A distance sensor must look straight ahead through the curved skirt of a serving robot, 99 mm right of the robot's axis and 195 mm above the floor, with the front of its board 256 mm ahead of the axis. The board is 45 × 20 × 1.6 mm with two 16 mm cans, 12 mm long and 26 mm apart, and takes two 2.2 × 6.5 mm tapping screws from behind, 20 mm to each side of its centre and 7.5 mm above it; the skirt's inside has a radius of 287 mm at 181 mm height, 289 at 195 and 291 at 209, and already has holes for the cans. Ten holders are needed a year, for a 9 g sensor indoors.

One face of this holder is flat and square to the line of sight; the other has to follow a skirt that curves sideways and leans outward. Printing in PA12 powder makes that double curve without a tool, and the nylon holds small tapping screws.

The block is 50 × 28 mm, a little larger than the board, so the board is backed all round. Its depth runs from about 25 mm on the side toward the robot's middle to about 3 mm at the lower outer corner. The curved face stands 0.2 mm off the skirt for glue, and its whole area holds.

Two 16.4 mm bores centre the cans with 0.2 mm all round; the flat face, against which the screws draw the board, aims the sensor. The screw holes are 1.7 mm wide and 6.5 mm deep. The screws reach 4.9 mm in, and even the hole on the thin side stays closed toward the skirt.

CAD program (CadQuery, mm):

```python
"""Right ranger mount, mirrored from the left one. The origin is the middle of the board's front face; x runs to the robot's left, y up and z ahead."""

import math
import cadquery as cq

SKIRT_WALL = 3.2
BOND = 0.2  # glue line
WAIST_R = 113
LOWER_OUTLINE = ((229, 10), (242, 30), (261, 72), (281, 140), (295, 215), (299, 275), (292, 350), (271, 428), (237, 507), (196, 590), (160, 660), (131, 722), (118, 756), (WAIST_R, 780), (WAIST_R, 850))
RANGER_X, RANGER_Y, RANGER_Z = 99, -256, 195  # both look straight ahead; their beams of 30 degrees overlap from 370 in front of them
CAN_D = 16
CAN_PITCH = 26
RANGER_HOLES, RANGER_MOUNT = [(20, 7.5), (-20, 7.5)], (50, 28)


def evened(rows, count):
    """Rows at even steps, on curves that pass through the given ones and never overshoot them."""
    pairs = list(zip(rows, rows[1:]))
    steps = [math.dist(a, b) for a, b in pairs]
    rates = [[(v - u) / h for u, v in zip(a, b)] for (a, b), h in zip(pairs, steps)]
    slopes = [rates[0], *([2 * p * q / (p + q) if p * q > 0 else 0 for p, q in zip(a, b)] for a, b in zip(rates, rates[1:])), rates[-1]]
    out = []
    for i in range(count):
        s, k = i * sum(steps) / (count - 1), 0
        while k < len(steps) - 1 and s > steps[k]:
            s, k = s - steps[k], k + 1
        t, h = s / steps[k], steps[k]
        out.append(tuple((1 + 2 * t) * (1 - t) ** 2 * a + t * (1 - t) ** 2 * h * p + t * t * (3 - 2 * t) * b + t * t * (t - 1) * h * q
                         for a, b, p, q in zip(rows[k], rows[k + 1], slopes[k], slopes[k + 1])))
    return out


def outline_points(outline, grow=0.0, count=36):
    """Points (radius, z) of a turned outline, moved outward by grow."""
    points = [cq.Vector(*p) for p in evened(outline, count)]
    ways = [(points[min(k + 1, count - 1)] - points[max(k - 1, 0)]).normalized() for k in range(count)]
    return [(p.x + grow * w.y, p.y - grow * w.x) for p, w in zip(points, ways)]


def turned(outline, grow=0.0, origin=(0, 0, 0)):
    """The solid inside a turned outline, its axis along y through origin."""
    points = outline_points(outline, grow)
    return (
        cq.Workplane(cq.Plane(origin, xDir=(0, 0, -1), normal=(1, 0, 0)))
        .spline(points)
        .lineTo(0, points[-1][1])
        .lineTo(0, points[0][1])
        .close()
        .revolve(360, (0, 0, 0), (0, -1, 0))
    )


def make_left_ranger_mount():
    """Bonded into the skirt, whose curve its face follows."""
    skirt = turned(LOWER_OUTLINE, -SKIRT_WALL - BOND, (-RANGER_X, -RANGER_Z, RANGER_Y))
    return (
        cq.Workplane("XY")
        .rect(*RANGER_MOUNT)
        .extrude(30)
        .edges("|Z")
        .fillet(4)
        .split(skirt.faces("%REVOLUTION"))
        .solids("<Z")
        # The bores for a ranger's cans and screws
        .pushPoints([(CAN_PITCH / 2, 0), (-CAN_PITCH / 2, 0)])
        .circle((CAN_D + 0.4) / 2)
        .cutBlind(30)
        .pushPoints(RANGER_HOLES)
        .circle(1.7 / 2)
        .cutBlind(6.5)
    )


result = make_left_ranger_mount().mirror("YZ")
```
